A soldering head is built around an upright column. The clamp sleeve fixes the head's carrier plate to that column in height and direction. Datum: the column's axis, at the top of its foot collar.

- Column: 24.97 mm across, with a 28 mm foot collar to rest on.
- Carrier plate: its underside lies 32 mm above the datum. Two M4 screws come down through it at X ±12, 15 mm behind the axis, and reach 7 mm below it.
- The iron's housing leans past on the left. At its steepest setting its corner comes to 19.2 mm from the axis.
- The sleeve carries about 2.5 kg and must not turn on the column, but must be adjustable with one key from the right.
- Warm air and flux fumes.
- Yearly need: 40.

To hold direction on a smooth column and still allow adjustment, the sleeve clamps by friction. It is milled from 6061, 32 mm high, so it fills the space between foot collar and carrier plate. The 25 mm bore is reamed and then slit by 1 mm at the front.

One M4 screw crosses the slit 18.5 mm ahead of the axis. Its head is sunk from the right, and the thread is in the left half.

The body is a 42 mm round, set 4 mm forward to give metal round that screw. A 37 mm wide block at the back takes the carrier's two M4 threads, 9 mm deep. The left side is cut flat at 18.5 mm, which leaves 0.7 mm to the iron's housing at its steepest. That is tight, but the housing stops there. Inside corners have a 6.5 mm radius for the cutter.

The part in FreeCAD (millimetres):

```python
"""Clamp sleeve."""

import FreeCAD as App
import Part
from FreeCAD import Vector
from math import atan2, cos, degrees, radians, sin, sqrt, tan

METRIC = {2: (0.4, 2.4, 4.3), 2.5: (0.45, 2.9, 5), 3: (0.5, 3.4, 6), 4: (0.7, 4.5, 7.5), 5: (0.8, 5.5, 10), 6: (1, 6.6, 11), 8: (1.25, 9, 15)}
LEAD = 0.4  # lead-in of bores and shaft ends
SLIT = 1  # saw cut of a clamp
MILL_R = 6.5  # inside corner of a milled outline
STEM_D = 25
SLEEVE_D, SLEEVE_L, SLEEVE_SHIFT, SLEEVE_FLAT, SLEEVE_CLAMP_Y, SLEEVE_SEAT = 42, 32, -4, 18.5, -18.5, 6
CARRIER_BOLTS = [(-12, 15), (12, 15)]
UP = Vector(0, 0, 1)
RIGHT = Vector(1, 0, 0)


def polar(r, angle):
    return Vector(r * cos(radians(angle)), r * sin(radians(angle)), 0)


def bore(shape, place, out, *steps, lead=0, point=False):
    """A stepped hole, each step a (diameter, depth); lead: chamfer at the mouth; point: the last step ends in the drill's cone."""
    for d, depth in steps:
        shape = shape.cut(Part.makeCylinder(d / 2, depth, place, -out))
    if lead:
        r = steps[0][0] / 2
        shape = shape.cut(Part.makeCone(r + lead, r, lead, place, -out))
    if point:
        r = steps[-1][0] / 2
        shape = shape.cut(Part.makeCone(r, 0, r / tan(radians(70)), place - out * steps[-1][1], -out))
    return shape


def tap(shape, place, out, size, depth):
    pitch = METRIC[size][0]
    return bore(shape, place, out, (size, depth), (size - pitch, depth + 2 * pitch), point=True)


# outline: a round body with a flat that clears the iron and a square back
r = SLEEVE_D / 2
center = Vector(0, SLEEVE_SHIFT, 0)
low_left = Vector(-SLEEVE_FLAT, SLEEVE_SHIFT - sqrt(r**2 - SLEEVE_FLAT**2), 0)
back_right = Vector(SLEEVE_FLAT, 22, 0)
back_left = Vector(-SLEEVE_FLAT, 22, 0)

# inside corner between the round and the right side
mill_x = SLEEVE_FLAT + MILL_R
mill_y = sqrt((r + MILL_R)**2 - mill_x**2)
mill = center + Vector(mill_x, mill_y, 0)
angle = degrees(atan2(mill_y, mill_x))
on_round = center + polar(r, angle)
on_side = mill + polar(MILL_R, 180)

shape = Part.Wire([
    Part.Arc(low_left, center + polar(r, -90), on_round).toShape(),
    Part.Arc(on_round, mill + polar(MILL_R, 180 + angle / 2), on_side).toShape(),
    Part.LineSegment(on_side, back_right).toShape(),
    Part.LineSegment(back_right, back_left).toShape(),
    Part.LineSegment(back_left, low_left).toShape(),
])
sleeve = Part.Face(shape).extrude(UP * SLEEVE_L)

sleeve = bore(sleeve, Vector(0, 0, SLEEVE_L), UP, (STEM_D, SLEEVE_L), lead=LEAD)
sleeve = sleeve.cut(Part.makeBox(SLIT, SLEEVE_D, SLEEVE_L, Vector(-SLIT / 2, -SLEEVE_D, 0)))
sleeve = bore(sleeve, Vector(SLEEVE_D / 2, SLEEVE_CLAMP_Y, SLEEVE_L / 2), RIGHT, (7.5, SLEEVE_D / 2 - SLEEVE_SEAT), (4.5, SLEEVE_D / 2), (4, SLEEVE_D))
for x, y in CARRIER_BOLTS:
    sleeve = tap(sleeve, Vector(x, y, SLEEVE_L), UP, 4, 9)

result = sleeve.removeSplitter()
Part.show(result)
```
